- Job: running surface for the rollers of a ceiling carriage that carries a medical X-ray stand. Two tracks face each other in the groove of each aluminium rail.
- Rail: 4,250 long, groove open at both ends. Measured from the groove's centre line, the seat's floor lies at 28.2 and the running face must lie at 25.2.
- Seat: undercut, 20.2 wide at its floor and 17.3 at its mouth, 2.5 deep.
- Rollers: steel, 50 diameter, with a flat rim 15.5 wide. One may take 5 kN, at 250 mm/s.
- A cross hole may be drilled through rail and track near one end.
- Indoor air, temperature swings of about 20 K.
- 1,600 a year, half of them for the rails of a lighter carriage that carries screens.

The roller load decides the material. 5 kN over some 15 mm of rim on a 25 mm radius gives about 690 MPa of contact pressure, which would dent aluminium or mild steel. I take hard, blued spring-steel strip.

The strip is 3 thick, so it fills the 2.5 seat and stands 0.5 proud; the roller's rim then never touches the rail. Both edges are ground to a bevel, from 20 at the back to 16.5 at the running face. The undercut holds the track along its whole length, with no screw heads in the rollers' way and no glue.

It is sawn to 4,250 and slid in from the end. A single 6 mm hole, 18 from one end, takes a pin against creeping. A second pin at the far end would fight the aluminium, which grows about 1 mm more than the steel over 20 K.

The model, in FreeCAD:

```python
"""Rail track. The origin is the middle of the strip, 26.7 from the groove's centre line; y runs along the rail, and the narrow running face points to -z, toward that line."""

import FreeCAD as App
import Part
from FreeCAD import Vector

TRACK_W = 20
TRACK_T = 3
TRACK_BEVEL = 1.75
TRACK_PIN_END = 18
PINS = {"Dowel": (8, 30, 7.98), "Track pin": (6, 16, 6)}
RAIL_L = 4250


def mirrored(half):
    return [*half, *((r, -y) for r, y in half[::-1])]


TRACK_SECTION = [(x, z) for z, x in mirrored([(-TRACK_T / 2, TRACK_W / 2 - TRACK_BEVEL), (TRACK_T / 2, TRACK_W / 2)])]
length = RAIL_L

points = [Vector(x, length / 2, z) for x, z in TRACK_SECTION]
section = Part.Face(Part.makePolygon([*points, points[0]]))
track = section.extrude(Vector(0, -length, 0))

pin_hole = Part.makeCylinder(
    PINS["Track pin"][0] / 2,
    TRACK_T + 2,
    Vector(0, length / 2 - TRACK_PIN_END, -TRACK_T / 2 - 1),
)
track = track.cut(pin_hole)

result = track
Part.show(result)
```
